- Joins an encoder's glass disc, and a small magnet for counting turns, to the tail of a motor shaft.
- Datum: the shaft's shoulder, on the axis, z towards the free end.
- Shaft tail: 6 h6, 9.5 mm long, with a flat 2.5 mm from the axis between z = 1.5 and 5.5.
- Disc: 32 mm across, 11 mm bore, 1 mm thick, lower face at z = 11.1. It is moved up to 0.1 mm sideways to centre its tracks, then fixed; glass must not be clamped.
- Magnet: 8 x 2 mm, magnetised across its diameter, outer face at z = 12.1. Its field must reach a sensor beyond it.
- Must turn inside a 17 mm opening.
- Up to 4,500 rpm, no working torque.
- 20,000 a year.

The disc must run flat and true, so the bore and the disc seat are turned in one chucking. Aluminium 6061-T6 cuts quickly and, unlike steel, does not draw off the magnet's field.

The body is 16 mm across, which clears the opening by 0.5 mm all round, and gives the disc a seat 2.3 mm wide inside its chamfer. A spigot of 10.8 mm stands inside the 11 mm bore, which leaves the 0.1 mm needed for centring. Glue holds the glass: a groove 1.2 mm wide and 0.3 deep takes it, with a vent to the edge.

The hub's end rests on the shaft's shoulder, so the 11.1 mm from that end to the seat sets the disc's height without adjustment. One M3 set screw, 3.5 mm up, presses on the flat.

The magnet is glued into an 8.1 mm pocket, 2 mm deep, flush with the spigot. The shaft ends 0.6 mm below it.

The part in build123d (millimetres):

```python
"""Disc hub."""

from build123d import *

STUB_Z = 97.5
HUB_Z, HUB_D, HUB_BORE, HUB_SPIGOT, HUB_SCREW_Z = STUB_Z, 16, 6, 10.8, 101  # the hub seats on the shaft's shoulder
GLUE_GROOVE_D, GLUE_GROOVE_W, GLUE_GROOVE = 13.4, 1.2, 0.3
BUTTON_D = 8
BUTTON_T = 2
MASK_T = 0.5
DETECTOR_T = 2.2
PCB_Z = 113
OPTICAL_GAP = 0.7  # from the disc to the encoder's slit mask; needs no setting, as any gap from 0.1 to 1.5 will do
DISC_T = 1
DISC_Z = PCB_Z - DETECTOR_T - MASK_T - OPTICAL_GAP - DISC_T
ON_BASE = (Align.CENTER, Align.CENTER, Align.MIN)

seat = DISC_Z - HUB_Z
with BuildPart() as hub:
    Cylinder(HUB_D / 2, seat, align=ON_BASE)
    chamfer(hub.edges().filter_by(GeomType.CIRCLE), 0.2)
    Cylinder(HUB_SPIGOT / 2, seat + DISC_T, align=ON_BASE)
    with Locations((0, 0, seat + DISC_T)):
        CounterBoreHole(HUB_BORE / 2, BUTTON_D / 2 + 0.05, BUTTON_T)
    with BuildSketch(Plane.XY.offset(seat)):  # glue groove and its vent
        Circle((GLUE_GROOVE_D + GLUE_GROOVE_W) / 2)
        Circle((GLUE_GROOVE_D - GLUE_GROOVE_W) / 2, mode=Mode.SUBTRACT)
        with Locations((GLUE_GROOVE_D / 2, 0)):
            Rectangle(3, GLUE_GROOVE_W, align=(Align.MIN, Align.CENTER))
    extrude(amount=-GLUE_GROOVE, mode=Mode.SUBTRACT)
    with BuildSketch(Plane.YZ), Locations((0, HUB_SCREW_Z - HUB_Z)):
        Circle(3 / 2)
    extrude(amount=HUB_D, mode=Mode.SUBTRACT)

result = hub.part
```
